- Carries one side of a drone's camera mount on a round rail, through a rubber ring that damps vibration.
- Datum: the rail's axis, which runs fore and aft. Rail diameter 10 mm.
- Rubber ring: made for a 14 mm hole in an 8 mm panel; its flanges are 17 mm across.
- The camera's mounting bar is 2 mm thick. Its upper face lies 13 mm below the axis and has 2.4 mm holes 7.5 mm to each side of it.
- Room: a plate on the same bar leaves 11 mm from the axis toward the aircraft's middle, and 15 mm fore and aft.
- Load: 0.5 N hanging, about 1.5 N in a hard landing.
- Outdoors, dry. 200 a year.

The ring decides most of this piece: a 14 mm eye in a body 8 mm thick, with 0.4 mm chamfers so the rubber can be pushed in without tearing. The load is tiny, so laser-sintered PA12 is strong enough and needs no mould for 200 a year.

The body is 21 mm wide, which leaves 0.5 mm to the plate beside it. That width gives the flat foot room for a screw on each side of the eye. The screws come up through the bar into 1.7 mm pilots, 5.5 mm deep, and cut their own threads; a 2.2 × 6.5 screw enters 4.5 mm. The pilots end 7.5 mm below the rail's axis, so they stay clear of the eye, which reaches down 7 mm.

Over the rail the top is rounded and leaves 2.5 mm of nylon above the eye. Below, the sides run straight down to the foot.

The part in FreeCAD (millimetres):

```python
"""Nose hanger."""

import math

import FreeCAD as App
import Part
from FreeCAD import Vector

TAPPING_PILOT, TAPPING_DEPTH = 1.7, 5.5  # for a 2.2 tapping screw
HANGER_W = 21
HANGER_T = 8
HANGER_TOP = 9.5
HANGER_BORE = 14
HANGER_SCREW = 7.5
NOSE_DROP = 13
drop = NOSE_DROP

x = HANGER_W / 2
z = -HANGER_T / 2
cx = x - HANGER_TOP  # centre of the rounded top corners, at y = 0
mid = HANGER_TOP * math.sqrt(0.5)

outline = Part.Wire([
    Part.LineSegment(Vector(-x, -drop, z), Vector(x, -drop, z)).toShape(),
    Part.LineSegment(Vector(x, -drop, z), Vector(x, 0, z)).toShape(),
    Part.Arc(Vector(x, 0, z), Vector(cx + mid, mid, z), Vector(cx, HANGER_TOP, z)).toShape(),
    Part.LineSegment(Vector(cx, HANGER_TOP, z), Vector(-cx, HANGER_TOP, z)).toShape(),
    Part.Arc(Vector(-cx, HANGER_TOP, z), Vector(-cx - mid, mid, z), Vector(-x, 0, z)).toShape(),
    Part.LineSegment(Vector(-x, 0, z), Vector(-x, -drop, z)).toShape(),
])
eye = Part.Face(outline).extrude(Vector(0, 0, HANGER_T))
eye = eye.cut(Part.makeCylinder(HANGER_BORE / 2, HANGER_T + 2, Vector(0, 0, z - 1)))

rims = [e for e in eye.Edges
        if isinstance(e.Curve, Part.Circle) and abs(e.Curve.Radius - HANGER_BORE / 2) < 0.01]
eye = eye.makeChamfer(0.4, rims)

for x in (-HANGER_SCREW, HANGER_SCREW):
    eye = eye.cut(Part.makeCylinder(TAPPING_PILOT / 2, TAPPING_DEPTH, Vector(x, -drop, 0), Vector(0, 1, 0)))

result = eye
Part.show(result)
```
